The upper deck of a quadcopter closes the frame and holds the roots of four arms. Origin is midway between the rotors, nose toward -y. Arm roots lie at (±29, -90.5), pointing 30° forward of sideways, and (±56.5, 55.5), pointing 44.5° rearward. Each has M2.5 threads 22.6 mm apart across the arm at the root point, and 16 mm apart 19.5 mm further inboard. From 5 mm outboard of the root point each arm steps up level with the deck's top face, so the deck must stop short of that step. M3 spacers stand at (±15, -66), (±26.8, 124.5) and (±26.8, 167.3). A mast socket at (0, 133) takes four M3 screws on an 8.2 mm radius. Below, at (0, -45), a block of servo plugs 21 × 8 mm must be reached from above. Owners may fit other autopilot boards with 3 mm holes on a 45 mm square. Lift at one motor puts 71 N into the deck's plane; 2,000 decks are needed a year.

Loads run in the plane, so a thin flat sheet is enough. 1.6 mm FR4 is drilled and routed by the board shop, with no tool to pay for. Four screws share an arm's 71 N: 71 / (4 × 2.5 × 1.6) = 4.4 MPa on the laminate. Their holes are 2.7 mm and the spacers' 3.2 mm, which lets sixteen arm screws and six spacer screws line up.

The plate ends square to each arm just outboard of its root screws, and draws in to 62 mm at the waist. A 25 × 14.5 mm window stands over the servo plugs, leaving 2 mm at their ends and 3 mm along their sides, where the leads turn over. The 45 mm square of 3 mm holes is centred on the origin, with four more holes 32 mm out for boards mounted diagonally. Along the tail the plate is opened by windows and long slots, which leave a ladder of strips round the mast's four holes. That ladder is its weakest region and should be load tested.

The part in CadQuery (millimetres):

```python
"""Top plate."""

import math

import cadquery as cq

SIDES = (1, -1)
PLATE = 1.6
FRONT_ROOT, REAR_ROOT = (29, -90.5, -30), (56.5, 55.5, 44.5)  # x, y and heading of the arm roots on the +x side
ARM_STEP, ROOT_HALF = 5, 14.9
TAB_WINDOW = (-9.5, 11.5, 10)  # the window in each arm's root, under the plate's own of 12.5 x 12: centre, length, width
TOP_SCREWS = [(0, 11.3), (0, -11.3), (-19.5, 8), (-19.5, -8)]
ARM_SCREW_HOLE, SPACER_HOLE = 2.7, 3.2
TOP_WAIST = (31, -35)
TAIL_HALF, TAIL_END, EAR_R = 24.3, 171.5, 4.2
TAIL_SPACERS = [(s * 26.8, y) for y in (124.5, 167.3) for s in SIDES]
NOSE_SPACERS = [(s * 15, -66) for s in SIDES]
BOARD_SQUARE, BOARD_CROSS = 22.5, 32  # 3 mm holes for 45 mm autopilot boards, square or diagonal
WINDOW = (25, 14.5, 2.5)
WINDOW_Y = 45
MAST_Y = 133
SOCKET_PITCH_R = 8.2


def on_arm(root, x, y):
    """Where a point of the arm on the +x side lies in plan."""
    turn = math.radians(root[2])
    return (
        root[0] + x * math.cos(turn) - y * math.sin(turn),
        root[1] + x * math.sin(turn) + y * math.cos(turn),
    )


def deck_blank(nose, waist):
    """A plate's blank: its nose, the waist's arc, the facets at the rear arms, and the tail with its ears."""
    shoulder = on_arm(REAR_ROOT, ARM_STEP - 0.2, ROOT_HALF + 0.6)
    hip = on_arm(REAR_ROOT, ARM_STEP - 0.2, -ROOT_HALF)
    (ear_x, ear_y), (_, end_ear_y) = TAIL_SPACERS[0], TAIL_SPACERS[2]
    ear_half = math.sqrt(EAR_R**2 - (ear_x - TAIL_HALF) ** 2)  # half the ear's chord along the tail's side
    return (
        cq.Workplane("XY")
        .moveTo(0, nose[0][1])
        .lineTo(*nose[0])
        .lineTo(*nose[1])
        .threePointArc(waist, hip)
        .lineTo(*shoulder)
        .lineTo(TAIL_HALF, shoulder[1])
        .lineTo(TAIL_HALF, ear_y - ear_half)
        .threePointArc((ear_x + EAR_R, ear_y), (TAIL_HALF, ear_y + ear_half))
        .lineTo(TAIL_HALF, end_ear_y - ear_half)
        .threePointArc((ear_x + EAR_R, end_ear_y), (ear_x, TAIL_END))
        .lineTo(0, TAIL_END)
        .close()
        .extrude(PLATE)
        .edges("|Z")
        .filter(lambda e: e.Center().x > 1 and e.Center().y < TAIL_END - 0.1)
        .fillet(1.8)
        .mirror("YZ", union=True)
    )


def window(length, width, radius):
    """A cutter for a window with rounded corners."""
    return (
        cq.Workplane("XY")
        .box(length, width, PLATE, centered=(True, True, False))
        .edges("|Z")
        .fillet(radius)
    )


nose = [on_arm(FRONT_ROOT, ARM_STEP - 0.2, y) for y in (-ROOT_HALF, ROOT_HALF)]
plate = deck_blank(nose, TOP_WAIST)

# arm seats: screws and tab window
seat = (
    cq.Workplane("XY")
    .pushPoints(TOP_SCREWS)
    .circle(ARM_SCREW_HOLE / 2)
    .extrude(PLATE)
    .union(window(12.5, 12, 1.5).translate((TAB_WINDOW[0] + 1, 0, 0)))
)
for x, y, heading in (FRONT_ROOT, REAR_ROOT):
    placed = seat.rotate((0, 0, 0), (0, 0, 1), heading).translate((x, y, 0))
    plate = plate.cut(placed).cut(placed.mirror("YZ"))

# windows along the middle
for y in (-WINDOW_Y, WINDOW_Y):
    plate = plate.cut(window(*WINDOW).translate((0, y, 0)))
for y in (95.5, 113, 157):
    plate = plate.cut(window(25, 13.5, 3).translate((0, y, 0)))

crescent = (
    cq.Workplane("XY")
    .moveTo(16, -24)
    .threePointArc((27, 0), (16, 24))
    .close()
    .extrude(PLATE)
    .edges("|Z")
    .fillet(1.5)
)
plate = plate.cut(crescent).cut(crescent.mirror("YZ"))

# round holes and slots
result = (
    plate
    .pushPoints(TAIL_SPACERS + NOSE_SPACERS)
    .circle(SPACER_HOLE / 2)
    .cutThruAll()
    .pushPoints([(BOARD_CROSS, 0), (-BOARD_CROSS, 0), (0, BOARD_CROSS), (0, -BOARD_CROSS)])
    .circle(1.5)
    .cutThruAll()
    .rarray(2 * BOARD_SQUARE, 2 * BOARD_SQUARE, 2, 2)
    .circle(1.5)
    .cutThruAll()
    .pushPoints([(0, 0)])
    .slot2D(42, 4, 90)
    .cutThruAll()
    .pushPoints([(11, -99), (-11, -99)])
    .slot2D(8, 3.2)
    .cutThruAll()
    .pushPoints([(s * 18.3, y) for s in SIDES for y in (105, 145)])
    .slot2D(33, 4.4, 90)
    .cutThruAll()
    .center(0, MAST_Y)
    .polarArray(SOCKET_PITCH_R, 45, 360, 4)
    .circle(SPACER_HOLE / 2)
    .cutThruAll()
)
```
